- Shields the glass pump cylinder of a hand-worked bottle-top dispenser and carries the blow at the top of each stroke.
- Heights count from the rim of the cylinder's socket. The glass is 17 mm outside and rises 94.4 mm.
- An O-ring groove round the glass, 19.8 mm across at its mouth, opens in the rim. This part must close it.
- A nut comes over from above and screws on the socket's 24 x 1 thread. Its ledge has a 20.7 mm hole; below that, 22.9 mm is free.
- A stop ring with a 20.5 x 1 inner thread sits at 88.6 to 94.6 mm. It is pulled up with 60 N, 13 mm off the axis.
- A sleeve with a 20.9 mm hole slides and turns on the outside, between 4 and 70 mm.
- Steam at 121 °C, acid vapour.
- 20,000 a year.

The part is a long thin tube that guides a sleeve outside and steadies glass inside. I mould it in glass-filled PP, which bears steam and is stiffer than plain PP.

The mould parts lengthwise, so the 20.5 mm outside needs no draft and the sleeve keeps 0.2 mm of play a side all the way up.

The bore does need draft. Two cores meet at a 17.2 mm waist, 47 mm up, which holds the glass with 0.1 mm a side; both ends open to 18.04 mm. A single core drawn upward at the same angle would leave only 0.8 mm of wall at the top, and the thread takes 0.6 mm of that.

The threaded end is weakest, with about 36 mm² and a section modulus of 160 mm³: 60/36 + 780/160 = 6.5 MPa, which is low.

The foot is 22.7 mm across and 1.6 mm thick. It reaches 1 mm under the nut's ledge and covers the O-ring's groove to within about 0.5 mm of the glass.

The model, in CadQuery:

```python
"""Jacket. Its bore is drafted from both ends to a waist that steadies the glass; its foot shuts the O-ring's gland. Heights here count from the bottle's rim, 49 mm below the socket's."""

import cadquery as cq
from math import pi

WALL = 2
PLAY = 0.2
SOCKET_TOP = 49
BORE = 14.2
GLASS_D = 17
JACKET_D = 20.5
PER_ML = 1000 / (pi * BORE ** 2 / 4)
MOST_ML = 10
MARK_MOST = 65
MARK_ZERO = MARK_MOST + MOST_ML * PER_ML
STOP_UP = 9.5
STOP_RING_LOW = MARK_ZERO + STOP_UP
STOP_RING_H = 8
STOP_RING_TOP = STOP_RING_LOW + STOP_RING_H
JACKET_TOP, JACKET_WAIST, FOOT_D, FOOT_TOP = STOP_RING_TOP - WALL, 96, 22.7, 50.6

bore, r, foot = (GLASS_D + PLAY) / 2, JACKET_D / 2, FOOT_D / 2

result = (
    cq.Workplane("XZ")
    .polyline([
        (bore + 0.42, SOCKET_TOP),
        (foot, SOCKET_TOP),
        (foot, FOOT_TOP),
        (r, FOOT_TOP),
        (r, JACKET_TOP),
        (bore + 0.42, JACKET_TOP),
        (bore, JACKET_WAIST),
    ])
    .close()
    .revolve(360, (0, 0, 0), (0, 1, 0))
)
```
